- Datum: x back from the front axle, w out from the middle plane, z up from the ground.
- This member carries the right edge of a lunar rover's canopy, from x 270 to 2,130.
- Two 90 mm round pillars are welded under it at z 1,990, centred on w 985, at x 1,000 and 1,990.
- A 50 mm round brace is welded under it at x 800, and an 8 mm plate on its front end at x 270 joins it to two 35 mm round tubes. Brace and tubes stand on the cab side.
- Roof beams, 60 mm square, meet its inner side at w 935, centred on z 2,030.
- Canopy posts, 26 mm round with 13.8 mm spigots 5 mm long, stand on it at z 2,070, w 955, x 380, 520, 1,130, 1,560 and 1,990.
- A side panel is held by M5 screws from above at w 1,015, x 1,090, 1,400, 1,710 and 2,020.
- Cables rise inside the front pillar and leave through the beam at x 750.
- Roof load at launch: 2 kN. Two rails a year.

A closed tube suits this rail, because it must carry the roof and hide the cables. I use 100 × 80 mm box in 6061-T6, sawn to 1,860 mm and welded to its neighbours.

The 100 mm width leaves 5 mm beside each 90 mm pillar for the weld. It also holds the posts and the panel screws in two rows 60 mm apart. The 5 mm wall matches the posts' spigots, which drop into 14 mm holes and locate themselves for welding, and it takes the M5 threads.

Two 25 mm holes, one over the front pillar and one facing the beam, pass the cables.

With the whole 2 kN midway between the pillars, the moment is 2,000 × 0.99 / 4 = 495 N m. Through a post hole that gives about 13 MPa. The rail runs 730 mm ahead of the front pillar, where the brace and the front tubes hold it too. Even without them, the whole load on the foremost post gives 2,000 × 0.62 = 1,240 N m, or about 35 MPa at the cable hole over the front pillar. Beside a weld, 6061-T6 still yields only at about 100 MPa.

The model, in build123d:

```python
"""Right roof rail."""

import math
from types import SimpleNamespace as Sizes
from build123d import *

Y = Vector(0, 1, 0)
Z = Vector(0, 0, 1)
DOWN = (Align.CENTER, Align.CENTER, Align.MAX)
HERE = Location()
SKIN = 2
DECK = 4


def left(x, w, z):
    return Vector(x, -w, z)


def seat(at, out):
    """Where a screw's head bears: z points out of the work."""
    return Plane(at, z_dir=out).location


def local(place, seats):
    """Seats as a piece at that place sees them."""
    return [place.inverse() * s for s in seats]


def member(section, a, b, *cuts):
    """A tube from a to b, cut square or to the faces whose normals are given."""
    return Sizes(section=section, a=a, b=b, cuts=cuts or (None, None))


def lie(m):
    """Where a member lies: its width is level."""
    way = (m.b - m.a).normalized()
    return Plane(m.a, x_dir=Y if abs(way.Z) > 0.999 else Z.cross(way), z_dir=way).location


BOX = 60
TUBE_WALL = 5
FRAME_TOP = 942
DECK_Z = FRAME_TOP + DECK
CAB_X = 910
ROOF_W, ROOF_Z, ROOF_FRONT, ROOF_REAR, ROOF_BOX_W, ROOF_BOX_H = 985, 2030, 270, 2130, 100, 80
ROOF_LOW, ROOF_TOP = ROOF_Z - ROOF_BOX_H / 2, ROOF_Z + ROOF_BOX_H / 2
ROOF_RAIL = member(("box", ROOF_BOX_W, ROOF_BOX_H, TUBE_WALL), left(ROOF_FRONT, ROOF_W, ROOF_Z), left(ROOF_REAR, ROOF_W, ROOF_Z))
ROOF_BEAM_X = (750, 1400, 2060)
FOOT_T = 8
PILLAR_WAY = 24
PILLAR = member(("tube", 90, 90, 3), Vector(CAB_X, 0, DECK_Z + FOOT_T), Vector(1000, 0, ROOF_LOW), Z, Z)
CANOPY_Z, FACING, CANOPY_CORE = 2165, 1, 20
CANOPY_TOP = CANOPY_Z + CANOPY_CORE + 2 * FACING
CANOPY_POST_X, CANOPY_POST_W, POST_SPIGOT = (380, 520, 1130, 1560, 1990), 955, 14
CANOPY_SCREWS = [seat(left(x, CANOPY_POST_W, CANOPY_TOP), Z) for x in CANOPY_POST_X]
SHOULDER_SCREWS = [seat(left(x, 1015, ROOF_TOP + SKIN), Z) for x in (1090, 1400, 1710, 2020)]


def drill(seats, d, depth=14):
    """Cuts a hole under each seat."""
    with Locations(*seats):
        Cylinder(d / 2, depth, align=DOWN, mode=Mode.SUBTRACT)


def tube(member, place=HERE):
    """Adds a sawn member along z, with its mitres."""
    kind, w, h, wall = member.section
    length, over = (member.b - member.a).length, 2 * max(w, h)
    with BuildSketch(Plane(place).offset(-over)) as section:
        if kind == "tube":
            Circle(w / 2)
            Circle(w / 2 - wall, mode=Mode.SUBTRACT)
        elif kind == "rect":
            Rectangle(w, h)
        elif kind == "box":
            Rectangle(w, h)
            Rectangle(w - 2 * wall, h - 2 * wall, mode=Mode.SUBTRACT)
        else:
            Rectangle(w, h, align=(Align.CENTER, Align.MIN))
            with Locations((0, wall)):
                Rectangle(w - 2 * wall, h, align=(Align.CENTER, Align.MIN), mode=Mode.SUBTRACT)
    extrude(section.sketch, amount=length + 2 * over, dir=Plane(place).z_dir)
    for z, cut, keep in ((0, member.cuts[0], Keep.TOP), (length, member.cuts[1], Keep.BOTTOM)):
        way = Plane(lie(member)).to_local_coords(member.a + cut) if cut else Z
        split(bisect_by=Plane(place * Plane((0, 0, z), z_dir=way * math.copysign(1, way.Z)).location), keep=keep)


def sawn(m, holes=(), in_place=False):
    """A frame member with its holes, as (seats, diameter)."""
    with BuildPart() as piece:
        tube(m, lie(m) if in_place else HERE)
        for seats, d in holes:
            drill(seats if in_place else local(lie(m), seats), d, BOX if d == PILLAR_WAY else 16)
    return piece.part


def make_left_roof_rail():
    ways = [left(PILLAR.b.X, ROOF_W, ROOF_LOW), left(ROOF_BEAM_X[0], ROOF_W - ROOF_BOX_W / 2, ROOF_Z)]
    return sawn(ROOF_RAIL, [(SHOULDER_SCREWS, 5), ([Pos(s.position.X, s.position.Y, ROOF_TOP) for s in CANOPY_SCREWS], POST_SPIGOT), ([seat(ways[0], -Z), seat(ways[1], Y)], 25)], True)


result = mirror(make_left_roof_rail(), Plane.XZ)
```
